Design the cover that closes the service opening in the side of a robot arm's cast aluminium turret. The datum is the shoulder axis where it meets the flat seat. The opening is 70 mm round there, with a 26 mm wide tail reaching 85 mm down. M3 threads lie 77 mm below the datum, at 34 mm to the rear and 19 mm to the front, and 26 mm above it, at 31 mm to either side. The seat ends below at a square step, 92 mm under the datum. A gasket holds the cover 1 mm off seat and step, on shim rings round the screws. Outside, the cover carries on the turret's double-curved skin, which rises 13 mm above the seat; inside, a cable bundle stands 8 mm above it. The cell is washed and gassed with peroxide. Yearly need: 200.

The outside is fixed by the turret's skin and the inside by the cables, so the wall is what I can choose. At 4 mm it leaves 13 - 4 = 9 mm above the seat at the highest point, 1 mm more than the bundle needs. The wall's edge is also the gasket's land, and a thinner one would give the sponge little to press on.

A double-curved shell of this kind is slow to mill, and 200 a year do not pay for a die-casting tool. I have it investment-cast in A356, then faced, drilled and painted.

Each screw passes an 11 mm boss. Its head sits at the bottom of a 6.5 mm counterbore with 3 mm of metal under it, so no head stands out of the skin. The price is four open wells that must be brushed out when the cell is cleaned.

The part in FreeCAD (millimetres):

```python
"""Turret cover. X points out of the seat, Y to the front and Z up; the brief's datum, where the shoulder axis meets the seat, lies at (61, 0, 230)."""

import math
import FreeCAD as App
import Part
from FreeCAD import Vector

X = Vector(1, 0, 0)
Y = Vector(0, 1, 0)

TURRET_ROWS = (
    (-59, 42.5, 59, 42.5, 59, 59, 2, 2, 0.5), (-59, 96, 59, 96, 59, 59, 2, 2, 0.5), (-59, 114, 60, 110, 59, 54, 2, 2, 0.5),
    (-56, 129, 67, 126, 58, 40, 2, 2.3, 0.5), (-46, 140, 73, 148, 57, 33, 2, 2.8, 0.55), (-15, 152, 74, 178, 55, 42, 2, 3.1, 0.6),
    (6, 164, 74, 215, 54, 52, 2, 3.1, 0.6), (11, 172, 72, 260, 54, 54, 2, 2.8, 0.55), (9, 175, 58, 281, 54, 54, 2, 2.2, 0.5),
    (4, 176, 28, 284, 54, 54, 2, 2, 0.5), (-3.5, 176, -3.5, 284, 54, 54, 2, 2, 0.5))
COVER_WALL = 4
BOSS_D = 11
SCREW_SEAT = 3
GASKET_GAP = 1
FACE = 61  # x of the seat
SCREWS = [(-34, 153), (19, 153), (-31, 256), (31, 256)]  # (y, z)
STEP = 138  # z of the square end


def spline(points, first, last):
    """A cubic curve through points at the parameters 0, 1, 2..., with the given derivatives at its ends."""
    n = len(points) - 1
    weights, slopes = [0], [first]
    for i in range(1, n):
        pivot = 4 - weights[-1]
        slopes.append(((points[i + 1] - points[i - 1]) * 3 - slopes[-1]) * (1 / pivot))
        weights.append(1 / pivot)
    slopes.append(last)
    for i in range(n - 1, 0, -1):
        slopes[i] = slopes[i] - slopes[i + 1] * weights[i]
    poles = [points[0], points[0] + first * (1 / 3)]
    for i in range(1, n):
        poles.append(points[i] * 2 - points[i + 1] + (slopes[i] * 2 + slopes[i + 1]) * (1 / 3))
    poles += [points[n] - last * (1 / 3), points[n]]
    curve = Part.BSplineCurve()
    curve.buildFromPolesMultsKnots(poles, [4] + [1] * (n - 1) + [4], [float(k) for k in range(n + 1)], False, 3)
    return curve.toShape()


def quarter(middle, first, second, full, count=6):
    """A quarter of a superellipse about middle, from the tip of one half axis to the tip of the other."""
    fine = []
    for degree in range(91):
        c, s = abs(math.cos(math.radians(degree))), abs(math.sin(math.radians(degree)))
        fine.append(middle + (first * c + second * s) * ((c ** full + s ** full) ** (-1 / full)))
    run = [0]
    for p, q in zip(fine, fine[1:]):
        run.append(run[-1] + (q - p).Length)
    points = []
    for k in range(count):
        s = run[-1] * k / count
        i = max(j for j in range(len(run) - 1) if run[j] <= s)
        points.append(fine[i] + (fine[i + 1] - fine[i]) * ((s - run[i]) / (run[i + 1] - run[i])))
    pace = run[-1] / count
    return spline([*points, fine[-1]], second * (pace / second.Length), first * (-pace / first.Length))


def section(row):
    """The closed outline of one row."""
    xa, za, xb, zb, back, front, full_a, full_b, widest = row
    a, b = Vector(xa, 0, za), Vector(xb, 0, zb)
    middle = a + (b - a) * widest
    tips = [a - middle, Y * front, b - middle, Y * -back, a - middle]
    return Part.Wire([quarter(middle, tips[k], tips[k + 1], full) for k, full in enumerate((full_a, full_b, full_b, full_a))])


def even(rows, count=36):
    """Rows at even steps, on curves that pass through the given ones and never overshoot them."""
    steps = [(math.dist(a[:2], b[:2]) + math.dist(a[2:4], b[2:4])) / 2 for a, b in zip(rows, rows[1:])]
    rates = [[(v - u) / h for u, v in zip(a, b)] for a, b, h in zip(rows, rows[1:], steps)]
    slopes = [rates[0], *([2 * p * q / (p + q) if p * q > 0 else 0 for p, q in zip(a, b)] for a, b in zip(rates, rates[1:])), rates[-1]]
    out = []
    for i in range(count):
        s, k = i * sum(steps) / (count - 1), 0
        while k < len(steps) - 1 and s > steps[k]:
            s, k = s - steps[k], k + 1
        t, h = s / steps[k], steps[k]
        out.append([(1 + 2 * t) * (1 - t) ** 2 * a + t * (1 - t) ** 2 * h * p + t * t * (3 - 2 * t) * b + t * t * (t - 1) * h * q
                    for a, b, p, q in zip(rows[k], rows[k + 1], slopes[k], slopes[k + 1])])
    return out


def inset(rows, wall):
    """The rows of the room inside a wall."""
    start = Vector(rows[0][0], rows[0][1], 0)
    onward, across = Vector(rows[1][0], rows[1][1], 0) - start, Vector(rows[0][2], rows[0][3], 0) - start
    out, hand = [], math.copysign(wall, across.cross(onward).z)
    for k, row in enumerate(rows):
        before, after = rows[max(k - 1, 0)], rows[min(k + 1, len(rows) - 1)]
        ends = []
        for i, depth in ((0, hand), (2, -hand)):
            inward = Vector(after[i + 1] - before[i + 1], before[i] - after[i], 0).normalize() * depth
            ends += [row[i] + inward.x, row[i + 1] + inward.y]
        if min(row[4:6]) > wall + 1:
            out.append([*ends, row[4] - wall, row[5] - wall, *row[6:]])
    return out


def skin(rows, wall=0):
    """A link's smooth outer body, or with wall the room inside it."""
    rows = even(rows)
    if wall:
        rows = inset(rows, wall)
    return Part.makeLoft([section(row) for row in rows], True, False, False, 8)


def zone(gap):
    """All that lies beyond the cover's seat and its square end, less a gap."""
    low = STEP + gap
    return Part.makeBox(100, 300, 400 - low, Vector(FACE + gap, -150, low))


def cylinders(d, x0, x1):
    """Like cylinders along X, one at each screw."""
    return [Part.makeCylinder(d / 2, x1 - x0, Vector(x0, y, z), X) for y, z in SCREWS]


def cover_room(inner, below=1):
    room = zone(GASKET_GAP + COVER_WALL).translated(X * -(GASKET_GAP + COVER_WALL + below))
    bosses = cylinders(BOSS_D, FACE - below - 1, FACE + 60)
    return inner.common(room).cut(bosses)


def cover_shell(rows):
    shell = skin(rows).common(zone(GASKET_GAP))
    shell = shell.cut(cover_room(skin(rows, COVER_WALL)))
    head = FACE + GASKET_GAP + SCREW_SEAT
    shell = shell.cut(cylinders(6.5, head, head + 38))
    shell = shell.cut(cylinders(3.4, head - 4.5, head + 1))
    return shell.removeSplitter()


result = cover_shell(TURRET_ROWS)
Part.show(result)
```
